A driverless forklift's load wheel turns on a fixed axle that sticks out of the chassis. Zero is the outer face of the chassis side; outward is positive.

- The chassis offers a 15 mm plate with a 50.4 mm hole, then a 50 mm plate with a 50 mm hole, both S355, from 0 to −65 mm.
- The wheel runs on two ball bearings, 45 x 100 x 25 mm, side by side from +21 to +71 mm.
- An end cap with a 58 mm boss bears on the outer bearing. An M12 screw on the axis holds it.
- Radial load is up to 21 kN, at +46.5 mm.
- The axle stays in the truck for life; bearings get changed.
- Quantity: 300 a year.

The load never turns relative to the axle, so this is a bending problem without rotating fatigue. The outer plate's hole is loose, so the lever runs to the 50 mm plate: 21 kN × 61.5 mm = 1.29 kN m. On a 50 mm section that is 105 MPa, so weldable S355 is strong enough and needs no heat treatment. The part is turned from bar.

The spigot is 49.94 mm, an easy slide into the bores, and 73 mm long. It passes both plates and shows 8 mm inside, which leaves an edge for a weld.

A 58 mm collar, 21 mm long, sets the bearings' position and backs the inner ring. The 45 mm seat stops at +70 mm, 1 mm short of the outer bearing. The cap therefore clamps the inner rings and not the axle's end. The hole for the M12 screw is 30 mm deep. Small chamfers at both ends lead the axle into the bores and the bearings onto their seat.

The part in CadQuery (millimetres):

```python
"""Stub axle."""

import cadquery as cq

RUNNING = 0.06

BODY_HALF = 430
WHEEL_Y = 434
STUB_D, STUB_L, STUB_COLLAR_D = 50, 73, 58
WHEEL_BEARING = (45, 100, 25)
HUB_SHOULDER = 17
STUB_COLLAR = WHEEL_Y + HUB_SHOULDER - BODY_HALF
STUB_END = STUB_COLLAR + 2 * WHEEL_BEARING[2] - 1

spigot, collar, seat = (STUB_D - RUNNING) / 2, STUB_COLLAR_D / 2, WHEEL_BEARING[0] / 2
stub = (
    cq.Workplane("XZ")
    .polyline([(0, -STUB_L), (spigot - 1, -STUB_L), (spigot, 1 - STUB_L), (spigot, 0), (collar, 0), (collar, STUB_COLLAR),
               (seat, STUB_COLLAR), (seat, STUB_END - 1), (seat - 1, STUB_END), (0, STUB_END)])
    .close()
    .revolve(360, (0, 0), (0, 1))
    .faces(">Z")
    .workplane(origin=(0, 0, STUB_END))
    .hole(12, 30)
)

result = stub
```
